Rear bearing and motor mount for a robot forearm's roll drive. Datum: the roll axis; x, z in mm, seen square to it.

- A hollow shaft, whose other end is held by the reducer, runs here in a 25 × 37 × 7 bearing, put in from the rear. A fixed Ø32.6 guard tube ends in front of it.
- Servo motor at (−25.5, −29.6), in front of the plate: Ø30 spigot, two M3 screws on Ø46, at (−9.2, −45.9) and (−41.8, −13.3). A toothed belt behind the plate joins it to the shaft and must be tensioned. Pull under 50 N.
- Housing's rear face: M4 threads at (31, −42), (31, 16), (−12, 29); 4 mm locating pins, a round one at (31, −28) and a diamond one at (−22, 28).
- A rear cover is held by M3 screws at (33, −13) and (−32, 21).
- Leads pass at (−34, 4) through a plastic bush, Ø16 outside.
- The housing's rear face spans x −55 to 55, z −67 to 42. Motor, shaft and leads pass through its opening, x −47 to 22, z −51.5 to 23.
- 10 a year.

The shaft's other end runs in the reducer, so this bearing has to come back to the same axis after every service. Two pins, 77 mm apart, locate the plate, and three M4 screws only clamp it.

The belt's pull is small, so the bearing sets the thickness: a 7 mm seat plus a 3 mm shoulder makes 10. The seat is 36.97, a light press in aluminium. The shoulder's hole is Ø33, clear of the guard tube.

For tension, the motor moves and the plate stays. Its spigot has a Ø31 hole and its screws 3.8 mm holes, which let it shift 0.8 mm in all. Between motor hole and bearing seat 5 mm of metal remain.

Leads pass through a Ø16 hole with a bush, so they never touch a cut edge. The cover's M3 threads are in the plate too. It is milled from 6061 in two set-ups, 85.5 × 84.5 mm with 14 mm corners.

CAD program (CadQuery, mm):

```python
"""Roll plate. The roll axis runs along y at x = 0, z = 90, so z here is the brief's plus 90. The rear is +y, and the plate's front lies at y = 70."""

import math

import cadquery as cq

CLEAR = {3: 3.4, 4: 4.5, 5: 5.5, 6: 6.6, 8: 9, 10: 11}  # ISO 273 medium
LEAD = 0.5
SEAT_FIT = 0.03

ELBOW_UP = 90
BEARING_W = 7
ELBOW_REAR = 70
ROLL_MOTOR = (-25.5, 60.4)
ROLL_PLATE_T = 10
ROLL_PLATE_Y = ELBOW_REAR + ROLL_PLATE_T
# Hole positions are (x, z)
ROLL_PLATE_SCREWS = [(31, 48), (31, 106), (-12, 119)]
ROLL_DOWELS = [(31, 62), (-22, 118)]
ELBOW_COVER_SCREWS = [(33, 77), (-32, 111)]
ROLL_CABLE_HOLE = (-34, 94)
ROLL_BUSH = (16, 14, 10)
SERVO_SCREWS = [
    (
        ROLL_MOTOR[0] + 46 / 2 * math.cos(math.radians(a)),
        ROLL_MOTOR[1] + 46 / 2 * math.sin(math.radians(a)),
    )
    for a in (-45, 135)
]

# Sketched on the rear face, with the plate extruded toward the front
plate = (
    cq.Workplane("XZ", origin=(0, ROLL_PLATE_Y, 0))
    .moveTo((-46.5 + 39) / 2, (39 + 123.5) / 2)
    .rect(39 + 46.5, 123.5 - 39)
    .extrude(ROLL_PLATE_T)
    .edges("|Y")
    .fillet(14)
)

# 6805 bearing
plate = (
    plate.moveTo(0, ELBOW_UP)
    .circle((37 - SEAT_FIT) / 2)
    .cutBlind(BEARING_W)
    .faces(">Y")
    .edges(cq.selectors.RadiusNthSelector(-1))
    .chamfer(LEAD + SEAT_FIT / 2)
    .moveTo(0, ELBOW_UP)
    .circle(33 / 2)
    .cutThruAll()
)

plate = (
    plate.moveTo(*ROLL_MOTOR)
    .circle(31 / 2)  # the servo shifts 0.8 to tension the belt
    .cutThruAll()
    .pushPoints(SERVO_SCREWS)
    .circle(3.8 / 2)
    .cutThruAll()
    .pushPoints(ROLL_PLATE_SCREWS)
    .circle(CLEAR[4] / 2)
    .cutThruAll()
    .pushPoints(ELBOW_COVER_SCREWS)
    .circle(3 / 2)
    .cutThruAll()
    .moveTo(*ROLL_CABLE_HOLE)
    .circle(ROLL_BUSH[0] / 2)
    .cutThruAll()
    .pushPoints(ROLL_DOWELS)
    .circle(4 / 2)
    .cutThruAll()
)

result = plate
```
